- One of two upright side plates on the turntable of a desktop robot arm. It carries one end of the shoulder shaft and the shoulder motor. 200 a year, used indoors.
- Datum: x ahead of the base axis, z above the bench.
- Foot: in a groove 6.5 wide, floor at z 164.5, free from x -89 to 100. M3 screws rise through it at x -75, -25, 30 and 85.
- Shaft at (142, 342), in a metal cup 20 across and 3.5 deep, with an M5 screw.
- 8 mm cross ties with M4 screws at (-80, 246), (4, 327), (72, 390), (136, 271).
- Motor outside, shaft at (15.5, 219.9), pilot 14. Along the line to the shoulder, M4 screws lie 16 behind and 42 ahead, 30.5 to each side. It slides 1 toward the shoulder and 4 away. Its wires pass inward. Inside, under the same screws, lie the two feet of a steel bearing bridge, each 71 x 11 x 3, which slide with the motor.
- Stop pin inside, on that line, 58 from the shoulder; foot 14 x 1.5, M4.
- Chain pull 281 N. Tipping moment 15 N m, shared by both plates.

The plate is flat and has many holes, so I rout it from 6 mm ABS sheet, which is light and needs no tooling.

The foot runs from x -87 to 98 and drops into the groove, which holds it to within 0.5 mm across. The M3 threads go 13 mm into its edge. If the hindmost screws took all the tipping, 15 N m over 173 mm is 87 N, or 43 N a plate.

A round end of 60 mm radius surrounds the shaft. The cup's seat is 20 across and 3.5 deep, so the full chain pull presses the ABS with 281 / 70 = 4 MPa.

The motor's pilot and screws get slots with 5 mm of travel, set along the line to the shoulder, so sliding the motor tensions the chain. The ties stand in seats 1 mm deep, which keep them from shifting on their clearance holes. The stop pin's foot has a seat of its own.

Of three cross slots, the one farthest from the shoulder passes the motor's wires. Inside corners of the outline have a 3 mm radius.

The part in CadQuery (millimetres):

```python
"""Near turret plate. Here x is ahead of the base axis and y above the bench; z = 0 is the inner face, and z points outward."""

import math
import cadquery as cq

SHOULDER = (142, 342)  # ahead of the base axis, above the bench
TURRET_LEAN = 44
PITCH = {3: 0.5, 4: 0.7, 5: 0.8}
CLEAR = {3: 3.4, 4: 4.5, 5: 5.3}
BOTTOM_T = 6
TOP_T = 8
DRUM_CLEAR = 138
FLOOR_Z = BOTTOM_T
CEILING_Z = FLOOR_Z + DRUM_CLEAR
TOP_Z = CEILING_Z + TOP_T
RING_H = 8
RING_STEP = 1
RING_RECESS = 1
RING_Z = TOP_Z - RING_RECESS
DISC_T = 6
DISC_Z = RING_Z + RING_H + RING_STEP
TABLE_Z = DISC_Z + DISC_T
FOOT_GROOVE = 1.5
PLATE_T = 6
SEAT = 1
SEAT_D = 8.1
INSIDE_R, OUTSIDE_R = 3, 1.5
TURRET_BACK, TURRET_TOE, TURRET_TOP, TURRET_R = -87, 98, 396, 60
TURRET_OUTLINE = [(TURRET_BACK, TABLE_Z - FOOT_GROOVE), (TURRET_TOE, TABLE_Z - FOOT_GROOVE), (TURRET_TOE, 176), (77, 199), (170, 293),
                  (130, TURRET_TOP), (70, TURRET_TOP), (TURRET_BACK, 249)]
TURRET_SPACERS = [(-80, 246), (4, 327), (72, 390), (136, 271)]
TURRET_SLOTS = (74, 107, 122)  # from the shoulder, along the turret's centre line; the last passes the motor's wires
SLOT_L, SLOT_W = 13, 5.4
FOOT_SCREWS, FOOT_THREAD = (-75, -25, 30, 85), 13
MARK_D = 2.5  # small setting holes
TURRET_MARKS = [(82, 342)]
CUP_SEAT = 20
CUP_T = 3.5
SHOULDER_STOP_R = 58
STOP_FOOT, STOP_SEAT = (14, 1.5), 14.1
MOTOR_SEAT = 14.2
MOTOR_SCREWS = [(x, y) for x in (-16, 42) for y in (-30.5, 30.5)]
MOTOR_SLACK, MOTOR_TAKE_UP = 1, 4  # a chain's motor slides so far in to join it, and so far out as it wears
CHAIN_PITCH = 6.35
SMALL_TEETH, LARGE_TEETH, SHOULDER_LINKS = 10, 45, 84


def polar(r, angle, about=(0, 0)):
    return about[0] + r * math.cos(math.radians(angle)), about[1] + r * math.sin(math.radians(angle))


def heading(a, b):
    return math.degrees(math.atan2(b[1] - a[1], b[0] - a[0]))


def pitch_radius(teeth):
    return CHAIN_PITCH / 2 / math.sin(math.pi / teeth)


def chain_centres(links):
    """The distance between the sprockets at which a chain of so many links is taut."""
    c = links * CHAIN_PITCH / 2
    for _ in range(12):
        a = math.asin((pitch_radius(SMALL_TEETH) - pitch_radius(LARGE_TEETH)) / c)
        c = (links - SMALL_TEETH * (0.5 + a / math.pi) - LARGE_TEETH * (0.5 - a / math.pi)) * CHAIN_PITCH / 2 / math.cos(a)
    return c


SHOULDER_MOTOR = polar(-chain_centres(SHOULDER_LINKS), TURRET_LEAN, SHOULDER)
SLOT_SHIFT = (MOTOR_SLACK - MOTOR_TAKE_UP) / 2
SHOULDER_SLOTS = polar(SLOT_SHIFT, TURRET_LEAN, SHOULDER_MOTOR)
SHOULDER_STOP = polar(-SHOULDER_STOP_R, TURRET_LEAN, SHOULDER)


def turned(points, angle, about):
    return [polar(math.hypot(*p), angle + heading((0, 0), p), about) for p in points]


def tapped(plane, points, m, depth):
    """Blind threads; the plane's normal points out of the holes."""
    mouths = cq.Workplane(plane).pushPoints(points)
    thread = mouths.circle(m / 2).extrude(-depth)
    drill = cq.Workplane(plane).pushPoints(points).circle((m - PITCH[m]) / 2).extrude(-(depth + 3 * PITCH[m]))
    return thread.union(drill)


def is_inside_corner(edge):
    """The notch above the toe, and the two places where the outline meets the shoulder's round."""
    at = edge.Center()
    return at.x > 72 and at.y > 180


# The outline with the cutter's radius in its inside corners, and its outside corners rounded
shoulder = cq.Workplane(cq.Plane((*SHOULDER, 0), xDir=(-1, 0, 0))).circle(TURRET_R).extrude(PLATE_T)
blank = cq.Workplane("XY").polyline(TURRET_OUTLINE).close().extrude(PLATE_T).union(shoulder)
blank = blank.edges("|Z").filter(is_inside_corner).fillet(INSIDE_R)
blank = blank.edges("|Z").filter(lambda e: not is_inside_corner(e)).fillet(OUTSIDE_R)

# Seats and screw holes for spacers and posts, and for the cup of the next joint's shaft
blank = (
    blank
    .pushPoints(TURRET_SPACERS).circle(CLEAR[4] / 2).cutThruAll()
    .pushPoints(TURRET_SPACERS).circle(SEAT_D / 2).cutBlind(SEAT)
    .pushPoints([SHOULDER]).circle(CLEAR[5] / 2).cutThruAll()
    .pushPoints([SHOULDER]).circle(CUP_SEAT / 2).cutBlind(CUP_T)
)
foot = cq.Plane.named("XZ", origin=(0, TABLE_Z - FOOT_GROOVE, PLATE_T / 2))
blank = blank.cut(tapped(foot, [(x, 0) for x in FOOT_SCREWS], 3, FOOT_THREAD))

# Slots along the chain, for the gearmotor's pilot and screws
travel = MOTOR_SLACK + MOTOR_TAKE_UP
plate = (
    blank
    .pushPoints([SHOULDER_SLOTS]).slot2D(travel + MOTOR_SEAT, MOTOR_SEAT, TURRET_LEAN).cutThruAll()
    .pushPoints(turned(MOTOR_SCREWS, TURRET_LEAN, SHOULDER_SLOTS)).slot2D(travel + SLOT_W, SLOT_W, TURRET_LEAN).cutThruAll()
)

plate = (
    plate
    .pushPoints([SHOULDER_STOP]).circle(CLEAR[4] / 2).cutThruAll()
    .pushPoints([SHOULDER_STOP]).circle(STOP_SEAT / 2).cutBlind(STOP_FOOT[1])
    .pushPoints(TURRET_MARKS).circle(MARK_D / 2).cutThruAll()
    .pushPoints([polar(-u, TURRET_LEAN, SHOULDER) for u in TURRET_SLOTS])
    .slot2D(SLOT_L, SLOT_W, TURRET_LEAN + 90).cutThruAll()
)

result = plate
```
